- Job: carries one corner's spring seat up and down a turning screw, to level a vibration isolation platform under its instrument.
- Heights count from the top of the worm wheel's hub, 22 mm across, on the screw's axis. This hub is the lower stop. The upper stop is a 15 mm washer at 34.5 mm. At least 20 mm of travel is needed between them.
- Screw: M12 x 1.5, stainless steel, greased, about 6 rpm; full thread from 3 to 32.9 mm.
- Spring seat: aluminium, 9 mm tall, bore 18 H7, opened to 23 mm over the lowest 3 mm. A separate pin keeps the seat from turning.
- Load: the spring presses the seat down with up to 448 N. Thread friction adds about 0.5 Nm between nut and seat.
- Indoors, 15 to 40 °C.
- 800 a year, four per platform.

The nut slides on a stainless screw under 448 N and passes about 0.5 Nm into an aluminium seat. A thread cut straight into the seat would gall on the stainless, so the nut is a separate piece of CuSn12 bronze. It is round throughout and is turned from bar.

A 22 mm flange sits under the seat, so the spring load lands on a shoulder and does not depend on the press fit: 448 N / (π/4 x (22² - 18.05²)) = 3.6 MPa. At 3 mm thick it is as thick as the recess is deep and ends flush with the seat's underside.

The body is 18.05 h7 in the 18 H7 bore. That interference, 0.011 to 0.050 mm over 6 mm of length, carries the torque. A 0.4 mm chamfer leads it in.

A height of 14 mm leaves 34.5 - 14 = 20.5 mm of travel. At the top stop 12.4 mm of full thread still engages, 8.3 turns of 28 mm² each, so the flanks see 448 / (8.3 x 28) = 1.9 MPa.

The model, in CadQuery:

```python
"""Lift nut."""

import cadquery as cq

BREAK = 0.4
LIFT_THREAD = 12
NUT_D, NUT_H, NUT_FLANGE_D, NUT_PRESS = 18, 14, 22, 0.05
SEAT_T = 3

result = (
    cq.Workplane("XY")
    .circle(NUT_FLANGE_D / 2)
    .extrude(SEAT_T)
    .faces(">Z")
    .workplane()
    .circle((NUT_D + NUT_PRESS) / 2)
    .extrude(NUT_H - SEAT_T)
    .faces("<Z or >Z")
    .edges()
    .chamfer(BREAK)
    .faces(">Z")
    .workplane()
    .hole(LIFT_THREAD)
)
```
